A gripper's housing ends at z 16.5 above the robot's mounting face and needs a closing piece that also joins it to the wrist flange; 1,000 a year. The flange's face is at z 5. Its two ears begin at x ±40.5, reach z 15 and are 28.6 wide, with M4 screws at y ±6.5, z 10. Its 3 mm dowels stand 3 mm high at x ±36.5, y -2.

The housing has M3 threads at x ±27, y ±15, and an outline 93 by 50.6 mm, 28.6 wide at the ends. A 1 mm foam gasket seals the joint. A circuit board's underside lies at z 13.4, within x ±38.3 and y ±20.1. It needs 5.5 mm of free depth in the middle and 3 mm under a socket at x -35.5. Its power stage, at x -13, must shed heat through a 12 mm square pad, 1.5 thick.

The joint carries 300 N, 50 mm off centre, amid dust and splashes.

Heat and the ear screws both want solid metal here, so I mill it from 6061 plate, 11.5 mm high.

Each end is notched at x ±40.47, which leaves 0.03 mm to the ears, with a 0.6 mm lead-in. The ears therefore place the piece along x. The dowel holes become slots 4 mm long, so the dowels place it only across and do not fight the ears. M4 threads 7.5 mm deep enter each end. The 15 N m from the off-centre push is about 185 N at each ear, shared by two screws.

On top, a 0.65 mm recess squeezes the gasket by 35 percent, while a 0.8 mm lip meets the housing metal to metal. The well's floor at z 7.5 gives the board 5.9 mm and leaves 2.5 mm of metal. A short trench goes to z 10.3 under the socket. A 13 mm square boss rises to z 12.1, so the thermal pad is pressed to 1.3 mm. The M3 heads sink from below, clear of the flange.

The model, in CadQuery:

```python
"""Base."""

import math

import cadquery as cq

LEAD_IN = 0.3  # chamfer of bores, pins and handled edges
SLIP = 0.02  # by which a hole that slips over a dowel or pin is reamed over size
PITCH = {2: 0.4, 2.5: 0.45, 3: 0.5, 4: 0.7, 6: 1}
CLEARANCE = {2: 2.2, 2.5: 2.9, 3: 3.4, 4: 4.5}
COUNTERBORE = {2.5: 5, 3: 6, 4: 7.5}
POCKET_R = 3.5
FLANGE_T = 5
EAR_T, EAR_TOP, EAR_PLAY = 6, 15, 0.03
EAR_LEAD = 0.6  # lead-in of the ears, and of the base between them
EAR_NOTCH = EAR_TOP + 0.1
SIDE_SCREW_Y = 6.5
SIDE_SCREW_Z = 10
SIDE_THREAD = 7.5
FLANGE_DOWELS = [(-36.5, -2), (36.5, -2)]  # off centre: the body goes on one way only
DOWEL_D = 3
DOWEL_DEPTH = 3.1
DOWEL_SLOT = 4  # in the base: the ears place it along x, the dowels only across
BODY_X = 46.5
FRAME_Y = 14.3
SHIELD_X = 24.5
SHIELD_Y = 25.3
FLARE_X = 31.5
SEAM_Z = 16.5
BEVEL_W, BEVEL_H, BLEND_R = 3, 2.5, 1.5
FLARE_Y = SHIELD_Y - (FLARE_X - SHIELD_X + BEVEL_W) * BEVEL_H / BEVEL_W  # where the bevel meets the flare's wall
BASE_SCREW_X = 27
BASE_SCREW_Y = 15
BASE_SCREW_SEAT = 10.5
GASKET_SEAT = 0.65
GASKET_LIP = 0.8
BASE_FLOOR, BASE_SHELF = 7.5, 12.9
BASE_WINDOW = [(24.7, 10.8, 2), (14.7, 20.8, POCKET_R)]
BASE_WELL_X, BASE_SHELF_X = 29.5, 39
BASE_TRENCH_W, BASE_TRENCH_Z = 5, 10.3  # under the pins of the motor's socket
HEAT_PAD_X = -13
HEAT_PAD_W = 12
HEAT_PAD_Z = 12.1
MOTOR_SOCKET = (-35.5, -0.3)


def rounded(corners):
    """A polygon through corners (x, y, radius)."""
    wire = cq.Wire.makePolygon([cq.Vector(x, y, 0) for x, y, _ in corners], close=True)
    for x, y, radius in corners:
        if radius:
            corner = min(wire.Vertices(), key=lambda v: math.hypot(v.X - x, v.Y - y))
            wire = wire.fillet2D(radius, [corner])
    return cq.Workplane(obj=wire).toPending()


def both_sides(corners):
    return [*corners, *[(-x, y, r) for x, y, r in corners[::-1]]]


def both_ends(corners):
    return [*[(x, -y, r) for x, y, r in corners[::-1]], *corners]


def core_depth(d, depth):
    return depth + 2 * PITCH[d]


def tapped(body, plane, points, d, depth):
    body = body.copyWorkplane(cq.Workplane(plane)).pushPoints(points).cskHole(d, d + 2 * 0.1, 90, depth)
    return body.copyWorkplane(cq.Workplane(plane)).pushPoints(points).hole(d - PITCH[d], core_depth(d, depth))


def base_outline():
    return rounded(both_sides(both_ends([
        (BODY_X, FRAME_Y - BEVEL_H, 0), (BODY_X - BEVEL_W, FRAME_Y, 0), (FLARE_X, FRAME_Y, BLEND_R),
        (FLARE_X, FLARE_Y, 0), (SHIELD_X - BEVEL_W, SHIELD_Y, 0)])))


def base_window(half_length):
    return rounded(both_sides(both_ends([(half_length, BASE_WINDOW[0][1], POCKET_R), *BASE_WINDOW])))


def gasket_outline(inset):
    return base_outline().offset2D(-inset - POCKET_R).offset2D(POCKET_R)


def base_trench():
    reach = -BASE_WELL_X - MOTOR_SOCKET[0]
    return cq.Workplane("XY").center(-BASE_WELL_X, 0).slot2D(2 * reach + BASE_TRENCH_W, BASE_TRENCH_W)


def dowel_slots():
    return cq.Workplane("XY").pushPoints(FLANGE_DOWELS).slot2D(DOWEL_SLOT, DOWEL_D + SLIP)


base = base_outline().extrude(SEAM_Z - FLANGE_T).translate((0, 0, FLANGE_T))
ears = (
    cq.Workplane("XY")
    .pushPoints([(-BODY_X, 0), (BODY_X, 0)])
    .box(2 * (EAR_T + EAR_PLAY), 2 * SHIELD_Y, EAR_NOTCH, centered=(True, True, False))
)
base = base.cut(ears).faces("<Z").edges("<X or >X").chamfer(EAR_LEAD)

top = (0, 0, SEAM_Z)
base = (
    base
    .cut(gasket_outline(GASKET_LIP).extrude(-GASKET_SEAT).translate(top))
    .cut(base_window(BASE_SHELF_X).extrude(BASE_SHELF - SEAM_Z).translate(top))
    .cut(base_window(BASE_WELL_X).extrude(BASE_FLOOR - SEAM_Z).translate(top))
    .cut(base_trench().extrude(BASE_TRENCH_Z - SEAM_Z).translate(top))
)

# takes the heat of the motor bridge
heat_pad = (
    cq.Workplane("XY", origin=(HEAT_PAD_X, 0, BASE_FLOOR))
    .box(HEAT_PAD_W + 1, HEAT_PAD_W + 1, HEAT_PAD_Z - BASE_FLOOR, centered=(True, True, False))
    .edges("|Z")
    .fillet(1)
)
base = base.union(heat_pad)

base = (
    base.faces("<Z")
    .workplane(origin=(0, 0, FLANGE_T))
    .rarray(2 * BASE_SCREW_X, 2 * BASE_SCREW_Y, 2, 2)
    .cboreHole(CLEARANCE[3], COUNTERBORE[3], BASE_SCREW_SEAT - FLANGE_T, SEAM_Z)
)

base = (
    base.cut(dowel_slots().extrude(DOWEL_DEPTH).translate((0, 0, FLANGE_T)))
    .edges(cq.selectors.BoxSelector((-39, -4, FLANGE_T - 0.1), (39, 0, FLANGE_T + 0.1)))
    .chamfer(LEAD_IN)
)

for side in (-1, 1):
    flank = cq.Plane((side * (BODY_X - EAR_T - EAR_PLAY), 0, SIDE_SCREW_Z), (0, 1, 0), (side, 0, 0))
    base = tapped(base, flank, [(-SIDE_SCREW_Y, 0), (SIDE_SCREW_Y, 0)], 4, SIDE_THREAD)

result = base
```
